- Job: hold the servo that sets the tail blades' pitch, beside a helicopter's tail case.
- Datum: tail shaft (y, left) crossing the boom's axis (x, forward); z up.
- Case: flat face at y = 23, from x = 26 to 94 and z = ±23. Two M4 bolts come out of it at x = 62 and 84, z = 0. Behind x = 26 the face drops back to y = 21.
- The shaft's end screw turns at x = 0, z = 0. Its head is 7 mm across and reaches y = 26.5.
- Servo: output upright at x = 13, y = 46; ears resting at z = 16. The case is 40.4 × 20 mm, running forward from 10.1 mm behind the output; ear holes 49.5 × 10 mm apart.
- A stalled servo pushes 192 N along y at x = -12, z = 36.5.
- Vibration, dust. 200 a year.

The servo needs a level shelf and the case offers an upright face, so the part is an angle: 3 mm 5052, laser-cut and folded once. This alloy folds well, and 3 mm still takes the servo's M3 threads.

The upright leg lies on the case and runs from x = -8 to 91, past both bolts. Near its rear end a 10 mm hole clears the turning screw head by 1.5 mm all round. The shelf reaches out to y = 61 and has a 41 × 20.6 mm window, which starts far enough from the fold not to be pulled out of shape.

The stalled servo bends the angle most at the window's front edge: 192 N × 55.6 mm = 10.7 N m. Without counting the narrow strip outside the window, the section modulus is about 120 mm³, which makes 89 MPa. Strength is enough. An open angle twists more readily than it bends, though, so its stiffness under a stalled servo is to be tested.

CAD program (build123d, mm):

```python
"""Tail servo bracket. In the tail case's coordinates."""

import math
from build123d import *

PLATE = 3
CLEAR = {2.5: 2.9, 3: 3.4, 4: 4.5, 5: 5.5, 6: 6.6}  # clearance holes
HORN = 25
SERVO = (40.4, 20)
SERVO_AXIS = 10.1
SERVO_HOLES = (49.5, 10)
CASE_SQUARE = 46
CASE_SCREWS = (62, 84)
FORK_TAIL = 12
TAIL_SERVO_Y, TAIL_SERVO_Z = 46, 16
HIGH = (Align.CENTER, Align.CENTER, Align.MAX)


def rounded(corners, close=True):
    """A wire of lines and arcs through corners (u, v) or (u, v, radius)."""
    points = [Vector(*c[:2]) for c in corners]
    arcs = []
    for k, (c, p) in enumerate(zip(corners, points)):
        if len(c) < 3 or not c[2] or (not close and k in (0, len(points) - 1)):
            arcs.append((p, None, p))
            continue
        a, b = (points[k - 1] - p).normalized(), (points[(k + 1) % len(points)] - p).normalized()
        half = math.acos(a.dot(b)) / 2
        leg = c[2] / math.tan(half)
        arcs.append((p + a * leg, p + (a + b).normalized() * (c[2] / math.sin(half) - c[2]), p + b * leg))
    edges = []
    for k, (start, middle, end) in enumerate(arcs):
        if middle is not None:
            edges.append(Edge.make_three_point_arc(start, middle, end))
        after = arcs[(k + 1) % len(arcs)][0]
        if (close or k < len(arcs) - 1) and (after - end).length > 1e-6:
            edges.append(Edge.make_line(end, after))
    return Wire(edges)


def outline(corners):
    """A flat face with those corners, facing up."""
    face = Face(rounded(corners))
    return face if face.normal_at().Z > 0 else -face


def shifted(corners, by):
    """An open run of corners moved to its right by one distance, or one for each leg; the radii follow."""
    points = [Vector(*c[:2]) for c in corners]
    ways = [(b - a).normalized() for a, b in zip(points, points[1:])]
    by = by if isinstance(by, list) else [by] * len(ways)
    out = []
    for k, (c, p) in enumerate(zip(corners, points)):
        i, j = max(k - 1, 0), min(k, len(ways) - 1)
        a, b = ways[i], ways[j]
        turn = a.cross(b).Z
        q = p + (Vector(a.Y, -a.X) * by[i] if abs(turn) < 1e-9 else (a * by[j] - b * by[i]) / turn)
        out.append((q.X, q.Y, c[2] + math.copysign(1, turn) * (by[i] + by[j]) / 2 if len(c) > 2 and c[2] else 0))
    return out


def strip(corners, thickness):
    """The section of a bent sheet: one face runs through the corners, the metal lies to its right."""
    return outline(corners + shifted(corners, thickness)[::-1])


def on(point, z_dir=(0, 0, 1), x_dir=None):
    """The place at a point whose z runs along z_dir."""
    return Plane(point, x_dir=x_dir, z_dir=z_dir).location


def drill(d, depth):
    """A hole down from each current place."""
    Cylinder(d / 2, depth, align=HIGH, mode=Mode.SUBTRACT)


def servo_screws():
    """The four ear holes round a servo's output."""
    return [(SERVO_AXIS - SERVO[0] / 2 + i * SERVO_HOLES[0] / 2, j * SERVO_HOLES[1] / 2) for i in (-1, 1) for j in (-1, 1)]


def servo_bay(depth):
    """The window and tapped holes for a servo at each current place."""
    with Locations((SERVO_AXIS - SERVO[0] / 2, 0)):
        Box(SERVO[0] + 0.6, SERVO[1] + 0.6, depth, align=HIGH, mode=Mode.SUBTRACT)
    with Locations(*servo_screws()):
        drill(3, depth)


BRACKET_SECTION = [(CASE_SQUARE / 2, -10), (CASE_SQUARE / 2, TAIL_SERVO_Z, 2 * PLATE), (TAIL_SERVO_Y + 15, TAIL_SERVO_Z)]
TAIL_SERVO = Pos(HORN - FORK_TAIL, TAIL_SERVO_Y, TAIL_SERVO_Z) * Rot(0, 0, 180)

with BuildPart() as bracket:
    extrude(Plane.YZ.offset(-FORK_TAIL + 4) * strip(BRACKET_SECTION, PLATE), CASE_SCREWS[1] + FORK_TAIL + 3, dir=(1, 0, 0))
    with Locations(*[on((x, CASE_SQUARE / 2 + PLATE, 0), (0, 1, 0)) for x in CASE_SCREWS]):
        drill(CLEAR[4], PLATE)
    with Locations(on((0, CASE_SQUARE / 2 + PLATE, 0), (0, 1, 0))):
        drill(10, PLATE)  # round the tail shaft's end screw
    with Locations(TAIL_SERVO):
        servo_bay(PLATE)

result = bracket.part
```
